This is the white front half of a round robot's base skin. Heights are from the floor, angles from straight ahead, radii from the base's axis.
- Fixing faces, M4, each looking down: at 34 mm, radius 228 at ±10° and 240 at ±62°; at 281 mm, radius 226 at ±28° and ±60°.
- A steel knock ring, radius 250.5, stands behind it from 37 to 92 mm, beside the wheels only to 62 mm. A notch in it, 17 mm wide and up to 52 mm, lets the bumper strip's lead through.
- A bumper strip, 15 x 3 mm, runs round at 44 mm; its lead enters 84 mm left of the middle, seen from the front.
- Battery door: 176 mm wide, from 101 mm to the top edge, flush, with two 20 mm tongues 45 mm off the middle.
- The rear half meets it in the axle's plane. Four fins of its own on each side, at 102, 147, 192 and 237 mm, reach 14 mm behind this half. A tray covers it from 288 mm.

Floor clearance is 20 mm at least. Hands and luggage push at the seams with 20 N. The robot must turn in a 600 mm circle. 2,000 a year.

A half drum with lugs, a rebate and a groove is a moulding, and 2,000 a year pays for the tool. I choose white ABS, 3 mm thick, drawn off forward.

The outside radius is 256 mm. That leaves 2.5 mm between wall and knock ring. At the strip's groove, 2 mm deep, the wall steps inward and 0.5 mm remains, so a knock soon reaches steel. The skirt ends 25 mm above the floor, and above 245 mm the drum narrows slightly.

Eight lugs run out to the wall along the mould's pull. Their 4.5 mm holes stand across the pull, so they are drilled in a jig and need no slides. The door lies in a rebate with a ledge behind it, and slots below take its tongues.

The hole for the strip's lead runs straight back, to 235 mm ahead of the axle. The wall curves away across it, and at the hole's outer edge the inside lies at 235.6 mm. A hole that stopped 1 mm sooner would leave a film up to 0.4 mm thick there, over about 1 mm of its 5 mm width.

The long free edges at the seams are the weak place. Four fins on each side reach 14 mm behind the rear half, so a push on that half is shared with this one. The rear half's fins do the same for a push on this one.

The model, in CadQuery:

```python
"""Front shell."""

import math
import cadquery as cq

WALL = 3
SEAM = 0.6
DRAFT = 0.6
BASE_R, SKIRT_Z, CREASE_Z = 256, 25, 245
NECK_R, NECK_Z = 240, 329
STRIPE_Z, STRIPE_H, STRIPE_DEEP = 44, 15, 2
TRAY_Z = 288
FRONT_HATCH = (88, 101, 305)
LEDGE = 7
CHASSIS_Z = 84
THICK = 4
BUMPER_LEAD_X = 84
DECK_TOP = 285
FIN_X, FIN_T, FIN_LAP, FIN_PLAY, FIN_LEVELS, FIN_STAGGER = 245, 1.8, 14, 0.2, (91, 136, 181, 226), 11
DECK_Z = DECK_TOP - THICK
SKIRT_STANDOFF = 50
SKIRT_LUG_Z, LUG_HALF = CHASSIS_Z - SKIRT_STANDOFF - WALL, 7
TONGUE_X = 45
TONGUE_W = 20
CLEAR = {3: 3.4, 4: 4.5, 5: 5.5, 6: 6.6}
SIDES = (1, -1)


def both(*points):
    """The points and their mirror images across the robot's middle."""
    return [(s * p[0], *p[1:]) for s in SIDES for p in points]


def round_the_front(radius, *angles):
    return both(*[(radius * math.sin(math.radians(a)), -radius * math.cos(math.radians(a))) for a in angles])


SKIRT_LUGS, DECK_LUGS = round_the_front(228, 10) + round_the_front(240, 62), round_the_front(226, 28, 60)


def tan(degrees):
    return math.tan(math.radians(degrees))


def panel(size, radius, grow=0):
    half, low, high = size
    return (
        cq.Sketch()
        .push([(0, (low + high) / 2)])
        .rect(2 * (half + grow), high - low + 2 * grow)
        .reset()
        .vertices()
        .fillet(radius + grow)
    )


def tapered_y(size, radius, grow=0, draft=1):
    """A panel outline drawn out to the front, growing by the draft."""
    return cq.Workplane("XZ", origin=(0, -150, 0)).placeSketch(panel(size, radius, grow)).extrude(120, taper=-draft)


def holes(points, d, z, depth=6):
    return cq.Workplane("XY", origin=(0, 0, z - depth)).pushPoints(points).circle(d / 2).extrude(2 * depth)


def base_skin(inset=0, low=0):
    """The drum of the base, with the groove for the bumper strip."""
    r, ease = BASE_R - inset, 0.8 * inset
    below, above = STRIPE_Z - STRIPE_H / 2 - ease, STRIPE_Z + STRIPE_H / 2 + ease
    outline = [(0, low), (r, low), (r, below - 1), (r - STRIPE_DEEP, below), (r - STRIPE_DEEP, above), (r, above + 1),
               (r, CREASE_Z), (NECK_R - inset, NECK_Z), (0, NECK_Z)]
    return cq.Workplane("XZ").polyline(outline).close().revolve(360, (0, 0, 0), (0, 1, 0))


def lug(x, y, z):
    """A drafted screw lug that runs out to the shell along the mould's pull."""
    side = [(y - run, z + (-run * tan(DRAFT), WALL - 0.04 + run * tan(DRAFT))[top])
            for run, top in ((-20, 0), (90, 0), (90, 1), (-20, 1))]
    outline = [(x - 8, y + LUG_HALF), (x + 8, y + LUG_HALF), (x + 9, y - 80), (x - 9, y - 80)]
    return (
        cq.Workplane("XY", origin=(0, 0, z - 2))
        .polyline(outline).close()
        .extrude(WALL + 4)
        .edges("|Z").edges(">Y").fillet(5)
        .intersect(cq.Workplane("YZ", origin=(x - 10, 0, 0)).polyline(side).close().extrude(20))
        .intersect(base_skin(WALL / 2))
    )


def seam_fin():
    """A rib that runs on behind the other half; the two halves' ribs alternate, so that a push on either moves both"""
    root, tip, wall = -70, FIN_LAP, BASE_R - WALL - FIN_PLAY
    outline = [(FIN_X - 70 * tan(DRAFT), root), (BASE_R, root), (BASE_R, -SEAM / 2), (wall, -SEAM / 2),
               (wall - 0.15, 0.6 * tip), (wall - 3, tip), (FIN_X + FIN_LAP * tan(DRAFT), tip)]
    side = [(y, s * (FIN_T / 2 - y * tan(DRAFT))) for y, s in ((root, -1), (tip, -1), (tip, 1), (root, 1))]
    return (
        cq.Workplane("XY", origin=(0, 0, -WALL))
        .polyline(outline).close()
        .extrude(2 * WALL)
        .intersect(cq.Workplane("YZ").polyline(side).close().extrude(300))
        .intersect(cq.Workplane("XY", origin=(0, 0, -WALL)).circle(BASE_R - WALL / 2).extrude(2 * WALL))
    )


part = base_skin(0, SKIRT_Z).cut(base_skin(WALL))

ledge = base_skin(WALL / 2).cut(base_skin(2 * WALL - 0.4)).intersect(tapered_y(FRONT_HATCH, 9, 0.5))
part = part.union(ledge)

for x, y in SKIRT_LUGS:
    part = part.union(lug(x, y, SKIRT_LUG_Z))
for x, y in DECK_LUGS:
    part = part.union(lug(x, y, DECK_Z - WALL))

part = part.intersect(
    cq.Workplane("XY", origin=(0, -300, SKIRT_Z))
    .box(600, 300 - SEAM / 2, TRAY_Z - SKIRT_Z, centered=(True, False, False))
)

fin = seam_fin()
for f in (fin, fin.mirror("YZ")):
    for z in FIN_LEVELS:
        part = part.union(f.translate((0, 0, z - FIN_STAGGER)))

rebate = tapered_y(FRONT_HATCH, 9, -1.2).cut(base_skin(WALL))
window = (
    cq.Workplane("XZ", origin=(0, -150, 0))
    .placeSketch(panel((*FRONT_HATCH[:2], TRAY_Z), 9, -LEDGE))
    .extrude(120)
)
part = part.cut(rebate).cut(window)

# for the bumper's lead and the hatch's tongues
lead = cq.Workplane("XZ", origin=(-BUMPER_LEAD_X, -BASE_R, STRIPE_Z)).circle(5 / 2).extrude(21, both=True)
tongues = (
    cq.Workplane("XZ", origin=(0, -240, FRONT_HATCH[1] + (12 - 0.55) / 2))
    .pushPoints([(TONGUE_X, 0), (-TONGUE_X, 0)])
    .rect(TONGUE_W + 2, 12 + 0.55)
    .extrude(30)
)
part = part.cut(lead).cut(tongues)

part = part.cut(holes(SKIRT_LUGS, CLEAR[4], SKIRT_LUG_Z, 4)).cut(holes(DECK_LUGS, CLEAR[4], DECK_Z))

result = part
```
